Grippers of up to 10 kg bolt to the last turning piece of a robot arm, which has to pass a 20 mm hose through its middle. At the tool face they centre on a 55 mm spigot, 3 mm high, and use six M4 screws and a 4 mm dowel on a 63 mm circle. Going back from the spigot's end, a bearing ring of 65 mm bore lies from 18 to 40 mm, a mitre wheel of 50 mm bore with eight M3 screws on a 57 mm circle from 41 to 58 mm, with a 1 mm shim before it, and a 50 mm shaft seal from 69 to 73 mm. Peak torque is 44 N m, coolant may splash the face, and the yearly need is 400.

Everything here is concentric, so it is turned from C45 tube, then drilled and tapped from both ends. Steel holds small threads well and gives the seal a smooth ground land.

The bore is 45 mm, which leaves ample room for the hose and a 2.5 mm wall under the wheel and seal. That thin wall only centres the wheel. The M3 screws, threaded into the thicker shoulder, press wheel, shim and bearing ring against the flange, and friction carries the torque there, at a mean radius of 34 mm. At a friction of 0.1 this takes 44 / 0.034 / 0.1 / 8 = 1,600 N of clamping from each screw; an M3 of grade 12.9, fully tightened, gives over 3,000 N.

The shoulder stops 0.2 mm short of the bearing ring's face, so the wheel's screws clamp shim and ring against the 72 mm flange and no separate nut is needed. The wheel's seat is only 0.005 mm under 50 mm, because any eccentricity would show as uneven backlash. The piece is 75 mm long and is blackened.

CAD program (build123d, mm):

```python
"""Tool flange. z points toward the tool; the spigot's end is at z = 100, and the piece runs back from there to z = 25."""

import math
from typing import NamedTuple
from build123d import *

FLANGE_X = 100
DOWN = Rot(180, 0, 0)
PITCH = {3: 0.5, 4: 0.7, 5: 0.8, 6: 1, 8: 1.25, 10: 1.5, 12: 1.75}
CLOSE = 0.005
HOLLOW = 45  # the bore that the hose passes through
WRIST_BACK = 24
SPINDLE_TUBE = 50
SPINDLE_D = 65
SPINDLE_X0 = 60
SPINDLE_X1 = 82
BEVEL_BOLTS = 57
TOOL_D, TOOL_SPIGOT, TOOL_BOLTS = 72, 55, 63  # tool face: 55 h7 spigot, 45 H7 bore, six M4


def polar(r, degrees):
    return Vector(r * math.cos(math.radians(degrees)), r * math.sin(math.radians(degrees)))


def closed(runs):
    """A sketch through runs of one point (a corner) or three (an arc), joined by straight lines."""
    with BuildSketch() as sketch:
        with BuildLine():
            for run, following in zip(runs, runs[1:] + runs[:1]):
                if len(run) == 3:
                    ThreePointArc(*run)
                if (run[-1] - following[0]).length > 1e-6:
                    Line(run[-1], following[0])
        make_face()
    return sketch.sketch


def half_section(profile):
    """The corners (radius, z) of a profile of (diameter, z) or (diameter, z, chamfer)."""
    points, corners = [Vector(p[0] / 2, p[1]) for p in profile], []
    for k, (point, p) in enumerate(zip(points, profile)):
        corners += [point + (other - point).normalized() * p[2] for other in (points[k - 1], points[(k + 1) % len(points)])] if len(p) == 3 else [point]
    return corners


def turned(profile):
    with BuildPart() as part:
        revolve(Plane.XZ * closed([[p] for p in half_section(profile)]), Axis.Z)
    return part.part


def sleeve(bore, outside, z0, z1):
    return turned([(bore, z0), (outside, z0), (outside, z1), (bore, z1)])


def ring(place, circle, count, start=0):
    return [place * Pos(polar(circle / 2, start + 360 * k / count)) for k in range(count)]


class Cut(NamedTuple):
    """A machined feature; it goes down from each of its places."""

    kind: str  # face, recess, groove (in a bore), seat (a bored fit with a lead-in), lead-in, drill, ream or tap
    name: str
    places: list
    d: float  # or, for a face, the sketch of its outline
    depth: float
    pitch: float = 0
    drilled: float = 0


def tap(name, places, d, depth, pitch=0, drilled=0):
    pitch = pitch or PITCH[d]
    return Cut("tap", name, places, d, depth, pitch, drilled or depth + 3 * pitch)


def ream(name, places, d, depth, spare=1):
    return Cut("ream", name, places, d, depth, 0.2, depth + spare)


LEAD_IN = 0.5


def cutter(cut):
    """The room that a cut leaves; drilled holes end in a point of 140 degrees."""
    if isinstance(cut.d, Sketch):
        return Solid.extrude(cut.d.face(), (0, 0, -cut.depth))
    if cut.kind in ("face", "recess", "groove"):
        return sleeve(0, cut.d, -cut.depth, 0)
    if cut.kind in ("seat", "lead-in"):
        return turned([(0, 0), (cut.d + 2 * LEAD_IN, 0), (cut.d, -LEAD_IN), (cut.d, -cut.depth), (0, -cut.depth)])
    core, bottom = cut.d - cut.pitch, cut.drilled or cut.depth
    step = [(core, -cut.depth), (core, -bottom)] if cut.pitch else []
    return turned([(0, 0), (cut.d, 0), (cut.d, -cut.depth), *step, (0, -bottom - core / 2 * math.tan(math.radians(20)))])


def machine(cuts):
    for cut in cuts:
        tool = cutter(cut)
        with Locations(*cut.places):
            add(tool, mode=Mode.SUBTRACT)


SPINDLE_SHOULDER = SPINDLE_X0 + 0.2  # short of the bearing's face, so that the gear's screws clamp the ring
TOOL_FLANGE_PROFILE = [
    (HOLLOW, WRIST_BACK + 1, 0.5), (SPINDLE_TUBE - CLOSE, WRIST_BACK + 1, 0.8), (SPINDLE_TUBE - CLOSE, SPINDLE_SHOULDER), (SPINDLE_D, SPINDLE_SHOULDER, 0.5), (SPINDLE_D, SPINDLE_X1),
    (TOOL_D, SPINDLE_X1), (TOOL_D, FLANGE_X - 3, 0.5), (TOOL_SPIGOT, FLANGE_X - 3), (TOOL_SPIGOT, FLANGE_X, 0.5), (HOLLOW, FLANGE_X, 0.5)]
TOOL_FLANGE_CUTS = [
    tap("tool threads", ring(Pos(0, 0, FLANGE_X - 3), TOOL_BOLTS, 6, 30), 4, 10),
    ream("tool dowel hole", [Pos(TOOL_BOLTS / 2, 0, FLANGE_X - 3)], 4, 6),
    tap("gear threads", ring(Pos(0, 0, SPINDLE_SHOULDER) * DOWN, BEVEL_BOLTS, 8), 3, 8.5),
]

with BuildPart() as part:
    add(turned(TOOL_FLANGE_PROFILE))
    machine(TOOL_FLANGE_CUTS)

result = part.part
```
